Please design the steering knuckle for a toy rover's front wheels. A child turns it by hand and it must stay where it's put.

Datum: the vertical steering axis is z, the floor is z 0, and y points toward the hull. Above it is a fixed eye, 9 mm across, with a 5.0 mm bore that widens to 5.6 mm over its lowest 0.3 mm: underside at z 34.15, and a 6.6 mm recess in the top with its floor at z 38.55. The wheel is 30 mm across and 13 wide, centred on the axis at z 15. It spins on a pin along y, which presses into your part from y 6.65, 4.5 deep, tapering from 3.83 to 3.74 mm. The wheel pushes up with 7.5 N.

It has to go into the eye by hand, without tools. Dry use, in sun. We need 100,000 a year.

The knuckle reaches over the wheel and down its inner side, all in one ABS moulding parted through the steering pin. The head's underside starts at z 30.8, which leaves about 0.9 mm over the wheel. The leg is 2.2 mm thick and about 10.3 wide. With the wheel's load 8.1 mm off its middle, 7.5 N bends it by 61 N·mm, about 7 MPa; a 1.5 mm fillet eases the corner under the head.

The steering pin is split. Its two legs taper from 1.15 to 0.95 mm and lean out 0.1 mm beyond the bore on each side, so they spring against it and hold the setting. Barbs at their tips catch in the eye's recess. Legs this thin should not take side loads, so a separate 1 mm blade stands between them across the bore. It fills the bore only along y. Fore and aft, as when the wheel runs into something, the legs take the load first and give about 0.13 mm before the blade's edges bear. With the 0.1 mm they are already sprung, that bends them 0.23 mm, less than the 0.3 mm they bend when the barbs pass through the bore, so the blade still stops them in time.

The wheel pin's socket is an octagon with four crush ribs, and its floor stops the pin.

The model, in build123d:

```python
"""Knuckle."""

import math
from build123d import *

DRAFT = 1
PEG = 3
LEAD_IN = 0.3
SLIP = 0.06
BITE, RIB_D = 0.1, 0.6  # on each side, crush ribs and springs stand so far into their mates
SNAP_D, SNAP_BARB, SNAP_SLOT = 5, 0.3, 2
SNAP_ROOT = 1.4
SNAP_NECK = 0.95
SNAP_PLAY = 0.2
WHEEL_R = 15
WHEEL_W = 13
END_PLAY = 0.15
PIN_SEAT = 4.5
SEAT_D = 3.8
KNUCKLE_FACE = WHEEL_W / 2 + END_PLAY
STUDS, STUD_R = 8, 5.1
EYE_Z = 34.15
EYE_H = 4.6
KNUCKLE_R, KNUCKLE_PLATE, KNUCKLE_BACK, KNUCKLE_UNDER = 6.8, 7, 9.2, 30.8
KING_ROOT, KING_POST = 1.15, 1  # thickness of the steering pin's legs at their root, and of the blade between them, which takes side loads along y


def level(z):
    return Plane.XY.offset(z)


def side(out):
    """So far from the steering axis, away from the hull (toward -y), and facing that way: x to the right, z up."""
    return Plane.XZ.offset(out)


def across(x):
    return Plane.YZ.offset(x)


def polar(r, angle, at=(0, 0)):
    return at[0] + r * math.cos(math.radians(angle)), at[1] + r * math.sin(math.radians(angle))


def outline(corners, r=0):
    """A polygon; a corner's third number is its own radius."""
    with BuildSketch() as sketch:
        Polygon(*[c[:2] for c in corners], align=None)
        for c in corners:
            if radius := c[2] if len(c) > 2 else r:
                fillet(sketch.vertices().sort_by_distance((*c[:2], 0))[0], radius)
    return sketch.sketch


def rect(u0, u1, v0, v1, r=0):
    return outline([(u0, v0), (u1, v0), (u1, v1), (u0, v1)], r)


def centred(u, v, r=0):
    return rect(-u, u, -v, v, r)


def discs(d, *centres):
    with BuildSketch() as sketch:
        with Locations(*(centres or [(0, 0)])):
            Circle(d / 2)
    return sketch.sketch


def polygons(af, sides, *centres):
    """Sized across flats, with a flat on top."""
    with BuildSketch() as sketch:
        with Locations(*(centres or [(0, 0)])):
            RegularPolygon(af / 2, sides, major_radius=False, rotation=90 - 180 / sides)
    return sketch.sketch


def prism(plane, sketch, height, taper=0, edge=0):
    """The sketch drawn out from the plane (backward if negative), narrowing by the taper, its far edge rounded."""
    with BuildPart() as part:
        extrude(sketch, abs(height), dir=(0, 0, 1))
        if taper:
            add([solid.draft(solid.faces().sort_by(Axis.Z)[1:-1], Plane.XY, taper) for solid in part.solids()], mode=Mode.REPLACE)
        if edge:
            fillet(part.edges().group_by(Axis.Z)[-1], edge)
    return plane.location * (part.part if height > 0 else part.part.mirror(Plane.XY))


def pad(*args, **kwargs):
    add(prism(*args, **kwargs))


def trim(*args, **kwargs):
    add(prism(*args, **kwargs), mode=Mode.INTERSECT)


def revolved(plane, profile):
    """A profile of (radius, height) revolved about the plane's normal."""
    with BuildPart() as part:
        revolve(Plane.XZ * outline(profile), Axis.Z)
    return plane.location * part.part


def turned(plane, profile, places=((0, 0),), mode=Mode.ADD):
    shape = revolved(Plane.XY, profile)
    add([plane.location * Pos(*at) * shape for at in places], mode=mode)


def crush_ribs(d, count, size=RIB_D, bite=BITE, at=(0, 0)):
    """Their square edges stand into a peg of that diameter, and yield before the boss does."""
    with BuildSketch() as sketch:
        with Locations(at), PolarLocations((d + size) / 2 - bite, count, 90):
            RegularPolygon(size / 2, 4)
    return sketch.sketch


def sockets(plane, places, depth, d=PEG, lead_in=LEAD_IN, sides=8, bite=BITE):
    """A polygon whose flats guide a peg of that size, with a crush rib on every other flat. The lead-in ramps the ribs."""
    way = math.copysign(1, depth)
    with BuildSketch() as section:
        add(polygons(d + SLIP, sides))
        add(crush_ribs(d, sides // 2, bite=bite), mode=Mode.SUBTRACT)
    with BuildPart() as core_pin:
        pad(Plane.XY, section.sketch, depth)
        turned(Plane.XY, [(0, 0), (d / 2 + lead_in, 0), (d / 2 - 2 * bite, way * (lead_in + 2 * bite)), (0, way * (lead_in + 2 * bite))])
    add([plane.location * Pos(*at) * core_pin.part for at in places], mode=Mode.SUBTRACT)


def rivets(plane, places, d, height):
    turned(plane, [(0, -0.2), (d / 2, -0.2), (d / 2, height, min(height, 0.45 * d)), (0, height)], places)


def split_pin(plane, grip, head, d=SNAP_D, gap=SNAP_SLOT, root=SNAP_ROOT):
    """Two long, tapered legs lean apart and spring against their bore. Each has the bore's own curve, so that its barb passes when it has bent by the barb's height."""
    r, sunk = (d - SLIP) / 2, 0.1
    lean = Vector(BITE + SLIP / 2, 0, grip + sunk)
    leg = [(0, -1), (d, -1), (d, grip + head), (gap / 2, grip + head), (gap / 2, grip + 0.5), (r + lean.X - SNAP_NECK, grip - 0.5), (r - root, -sunk / 2, 0.5), (0, -sunk / 2)]
    with BuildPart() as half:
        extrude(level(-sunk) * discs(2 * r), lean.length, lean.normalized())
        turned(level(-sunk), [(0, 0), (r + 0.35, 0), (r - 0.15, 0.5), (0, 0.5)])
        turned(level(grip), [(0, 0), (r, 0), (r, head / 6), (r - head / 3, head, head / 3), (0, head)], [(SNAP_BARB + SLIP / 2, 0)])
        trim(side(-d), outline(leg), 2 * d)
    add([plane.location * half.part, plane.location * half.part.mirror(Plane.YZ)])


def wheel_room():
    """The room under the knuckle's head and outside its leg."""
    return prism(across(-20), outline([(KNUCKLE_PLATE, -10), (KNUCKLE_PLATE, KNUCKLE_UNDER, 1.5), (-10, KNUCKLE_UNDER + 0.3), (-10, -10)]), 40)


hub, top, flange = (0, WHEEL_R), EYE_Z - 0.05, KNUCKLE_BACK + 0.5
with BuildPart() as knuckle:
    turned(Plane.XY, [(0, 30), (KNUCKLE_R, 30), (KNUCKLE_R, top, 0.4), (0, top)])
    trim(across(-8), outline([(-8, 29), (8, 29), (8, top - 0.14), (0, top), (-8, top - 0.14)]), 16)
    pad(side(0), rect(-5.3, 5.3, WHEEL_R, 33.5), -KNUCKLE_BACK, DRAFT, 0.3)
    add(wheel_room(), mode=Mode.SUBTRACT)
    turned(side(0), [(0, -KNUCKLE_FACE), (3.3, -KNUCKLE_FACE), (3.3, -KNUCKLE_PLATE), (6.2, -KNUCKLE_PLATE), (6.15, -flange, 0.4), (3.6, -flange), (3.55, -12.4, 0.4),
                     (2.55, -12.4), (2.5, -14.7, 0.5), (0, -14.7)], [hub])
    rivets(Plane((0, flange, WHEEL_R), x_dir=(1, 0, 0), z_dir=(0, 1, 0)), [polar(STUD_R - 0.2, 360 / STUDS * k) for k in range(STUDS)], 1.3, 0.5)
    sockets(side(-KNUCKLE_FACE), [hub], -PIN_SEAT, SEAT_D)  # the pin stops on its floor
    split_pin(level(top), EYE_H + SNAP_PLAY, 2.5, root=KING_ROOT)
    add(prism(level(top - 0.2), centred(KING_POST / 2, SNAP_D), EYE_H - 0.6) & prism(level(top - 0.2), discs(SNAP_D - SLIP), EYE_H))

result = knuckle.part
```
